- Large gear of a 4:1 spur stage that drives a robot wrist's pitch reducer.
- Pinion: 24 teeth, module 4, 20°, with teeth 46 mm long, at 240 mm centres.
- Shaft: 42 mm, with a shoulder on one side and a 39.8 mm seat. Key 12 × 8 × 32 mm. A 50 mm washer with an M16 screw closes the other end.
- Torque: 216 N m from the motor, 280 N m when its brake holds; both directions.
- Speed: about 500 rpm in use.
- Room: a round, greased case of 428 mm inside diameter.
- It hangs on the robot's elbow, so its weight counts.
- Yearly need: 40.

The ratio and the centre distance fix 96 teeth on a 384 mm pitch circle. At 280 N m the teeth carry 280 / 0.192 = 1.5 kN.

I make it 40 mm wide. The pinion's longer teeth then cover it fully, and the end washer clamps the wheel because the shaft's seat is 0.2 mm shorter.

The blank is flame-cut from 16MnCr5 plate, milled and hobbed. The keyway is broached, and the wheel is case-hardened and ground.

A solid disc would weigh about 36 kg. Six 80 mm holes on a 216 mm circle take out 9.5 kg. They leave 28 mm spokes, a 39 mm rim under the teeth and over 40 mm round the keyway, ample for this torque. Six 9 mm holes between them hold the blank down for machining.

CAD program (build123d, mm):

```python
"""Pitch wheel."""

import math
from collections import namedtuple
from functools import cache
from build123d import *

TOOLING = 9  # through holes by which the blank is screwed to the table
Bolts = namedtuple("Bolts", "pcd count size")
Motor = namedtuple("Motor", "frame flange stator brake encoder spigot bolts shaft shaft_length key end_screw plug nose rated fastest holds")  # nose: how far the encoder's socket stands out
Gears = namedtuple("Gears", "module pinion wheel width")
MAIN_MOTOR = Motor(180, 20, 208, 254, 288, 114.3, Bolts(200, 4, 12), 42, 80, (12, 8, 50, 5), 16, 40, 120, 54, 5000, 70)
PITCH_GEARS = Gears(4, 24, 96, 40)


def on(point, normal, along=(1, 0, 0)):
    """A place on a face, its z pointing out of the metal."""
    return Plane(point, along, normal).location


def level(z, way=1, x=0, y=0):
    return on((x, y, z), (0, 0, way))


def arc(at, radius, angles):
    return [at * Rot(0, 0, a) * Pos(radius, 0) for a in angles]


def polar(r, degrees):
    return r * math.cos(math.radians(degrees)), r * math.sin(math.radians(degrees))


CUT = Mode.SUBTRACT


def outline(points):
    """A polygon through (u, v) or (u, v, corner radius)."""
    with BuildSketch() as sketch:
        Polygon(*[p[:2] for p in points], align=None)
        for u, v, r in (p for p in points if len(p) == 3):
            fillet(sketch.vertices().sort_by_distance((u, v, 0))[0], r)
    return sketch.sketch


def pad(at, w, h, length, corner, edge=0):
    """An oblong boss or core that runs back from the face at."""
    with BuildPart() as body:
        with BuildSketch(Plane(at)):
            RectangleRounded(w, h, corner)
        extrude(amount=-length)
        if edge:
            fillet([e for f in body.faces().filter_by(Plane(at)) for e in f.edges()], edge)
    return body.part


def spun(profile):
    """A body of revolution about z through (radius, z) or (radius, z, corner radius)."""
    with BuildPart() as body:
        revolve(Plane.XZ * outline(profile), Axis.Z)
    return body.part


Seat = namedtuple("Seat", "name at d depth core lead island", defaults=(0, 0, False))  # round; core: what is open already, or stays if island
Flat = namedtuple("Flat", "name at w h depth corner cored", defaults=(10, False))  # cored: only its walls have stock
Drill = namedtuple("Drill", "name at d depth tap thread pitch ream", defaults=(0, 0, 0, False))
Bore = namedtuple("Bore", "name at d depth")  # drilled and ground in line
Spot = namedtuple("Spot", "name at d depth")  # a screw's seat, sunk by a flat-bottomed drill


def tooling(at, depth):
    return Drill("tooling holes", at, TOOLING, depth)


def cutter(cut):
    """The metal that one feature takes away."""
    if isinstance(cut, Flat):
        return pad(Location(), cut.w, cut.h, cut.depth, cut.corner)
    r, z = cut.d / 2, -cut.depth
    if isinstance(cut, Seat):
        inner = cut.core / 2 if cut.island else 0
        mouth = [(r + cut.lead, 0), (r, -cut.lead)] if cut.lead else [(r, 0)]
        return spun([(inner, 0), *mouth, (r, z), (inner, z)])
    if isinstance(cut, (Bore, Spot)):
        return spun([(0, 0), (r, 0), (r, z), (0, z)])
    mouth = [(cut.tap / 2, 0), (cut.tap / 2, -cut.thread), (r, -cut.thread)] if cut.tap else [(r, 0)]
    return spun([(0, 0), *mouth, (r, z), (0, z - 0.3 * cut.d)])


def machine(cuts):
    """Takes the features out of the piece that is being built."""
    tools = [(cutter(cut), cut.at) for cut in cuts]
    add([at * tool for tool, places in tools for at in places], mode=CUT)


BACKLASH = 0.12


def teeth(module, count):
    """Involute teeth of 20 degrees, the first on +x."""
    pitch, angle = module * count / 2, math.radians(20)
    base, tip, root = pitch * math.cos(angle), pitch + module, pitch - 1.23 * module
    gap = (math.pi * module / 2 + BACKLASH) / 2 - (pitch - root) * math.tan(angle)

    def involute(r):
        a = math.acos(base / r)
        return r, math.degrees((math.pi * module / 2 - BACKLASH) / (2 * pitch) + math.tan(angle) - angle - math.tan(a) + a)

    def root_fillet(u):
        return math.hypot(root, u), 180 / count - math.degrees((gap - u) / pitch + math.atan(u / root))

    flank = [root_fillet(u * module) for u in (0, 0.6, 1.3, 2.2, 3.2)]
    flank += [involute(flank[-1][0] + (tip - flank[-1][0]) * t) for t in (0.2, 0.45, 0.7, 1)]
    (_, foot), (_, crest), step, edges = flank[0], flank[-1], 360 / count, []
    for a in (k * step for k in range(count)):
        edges += [Edge.make_spline([Vector(polar(r, a + way * half)) for r, half in flank]) for way in (-1, 1)]
        edges.append(Edge.make_three_point_arc(polar(tip, a - crest), polar(tip, a), polar(tip, a + crest)))
        edges.append(Edge.make_three_point_arc(polar(root, a + foot), polar(root, a + step / 2), polar(root, a + step - foot)))
    return Face(Wire(edges))


def keyway_top(motor):
    return motor.shaft / 2 + motor.key[1] - motor.key[3] + 0.3  # DIN 6885


def hub_keyway(motor, z0, z1):
    with Locations((0, 0, z0)):
        Box(keyway_top(motor), motor.key[0], z1 - z0, align=(Align.MIN, Align.CENTER, Align.MIN), mode=CUT)


PITCH_WHEEL_CUTS = [Seat("bore", [level(PITCH_GEARS.width)], MAIN_MOTOR.shaft, PITCH_GEARS.width + 0.5, 0, 1),
                    Seat("lightening holes", arc(level(PITCH_GEARS.width), 108, range(0, 360, 60)), 80, PITCH_GEARS.width + 0.5),
                    tooling(arc(level(PITCH_GEARS.width + 1), 150, range(30, 360, 60)), PITCH_GEARS.width + 2)]


@cache
def make_pitch_wheel():
    with BuildPart() as part:
        extrude(teeth(PITCH_GEARS.module, PITCH_GEARS.wheel), PITCH_GEARS.width, dir=(0, 0, 1))
        machine(PITCH_WHEEL_CUTS)
        hub_keyway(MAIN_MOTOR, 0, PITCH_GEARS.width)
    return part.part


result = make_pitch_wheel()
```
